Three controls at the back of a warehouse robot need a common panel. Work from the midpoint between its two fixing screws, x to the right as seen from behind.

The panel bears on two posts with M4 threads at x = ±62. Each post is about 20 mm wide. A cover in front has a window 112 x 36 mm, centred on the datum, through which staff reach the controls. At the middle, the cover's inside is 9.5 mm from the plane of the posts' faces. The datum is 150 mm above the floor.

The controls:
- A snap-in main switch: cut-out 30.2 x 22.2, rim 32 x 25, for panels of 0.8 to 3 mm.
- A latching push button: 19 mm barrel, 22 mm head, nut 22 across flats behind.
- A charging socket: 16 mm thread, 19 mm flange behind, nut 18 across flats in front.

Staff use them daily, with gloves, and press with up to 50 N. The panel's face stays visible. 200 a year.

A flat plate is enough, because the posts already stand where the screws are. It is laser cut from 2 mm stainless 304, within the switch's 0.8 to 3 mm range. The face is seen and handled every day, and bare stainless has no coating to wear off.

The controls sit in a row at x = −33, 4 and 36. Rim, button head and socket nut are then about 10 mm apart, and all lie inside the window, with 7 mm or more at its ends. The plate is 140 x 44 mm, so it reaches 14 mm past the window at each end and 4 mm above and below, and seen level its edges are hidden behind the cover. The cover is 7.5 mm clear of the plate, though, so staff who look down at more than 28 degrees see the lower edge.

The round holes have 0.3 mm of play, and the switch's cut-out has 0.2 mm more length than its nominal size.

Pressing the button with 50 N bends the plate by 0.468 x 50 x 66 = 1,540 N mm. Beside its hole only 24.7 mm of width is left, 16.5 mm³, so the stress is 94 MPa, under half of the steel's yield.

The model, in build123d:

```python
"""Switch panel."""

from build123d import *

CLEAR = {3: 3.4, 4: 4.5, 5: 5.5, 6: 6.6}  # clearance holes, ISO 273
ROCKER_SWITCH_CUT_L = 30.2  # cut-out length
ROCKER_SWITCH_CUT_W = 22.2  # cut-out width
CIRCULAR_GX_THREAD = 16  # thread, pitch 1 mm
PANEL_PLAY = 0.3
PANEL = (140, 44, 2)
SWITCH_X = -33
RELEASE_X = 4
SOCKET_X = 36
RELEASE_D = 19
SWITCH_CUT, SOCKET_D = (ROCKER_SWITCH_CUT_L + 0.2, ROCKER_SWITCH_CUT_W), CIRCULAR_GX_THREAD
GATE_X = 62

with BuildPart() as panel:
    with BuildSketch():
        RectangleRounded(*PANEL[:2], 4)
        with GridLocations(2 * GATE_X, 0, 2, 1):
            Circle(CLEAR[4] / 2, mode=Mode.SUBTRACT)
        with Locations((SWITCH_X, 0)):
            Rectangle(*SWITCH_CUT, mode=Mode.SUBTRACT)
        for x, d in ((RELEASE_X, RELEASE_D), (SOCKET_X, SOCKET_D)):
            with Locations((x, 0)):
                Circle((d + PANEL_PLAY) / 2, mode=Mode.SUBTRACT)
    extrude(amount=PANEL[2])

result = panel.part
```
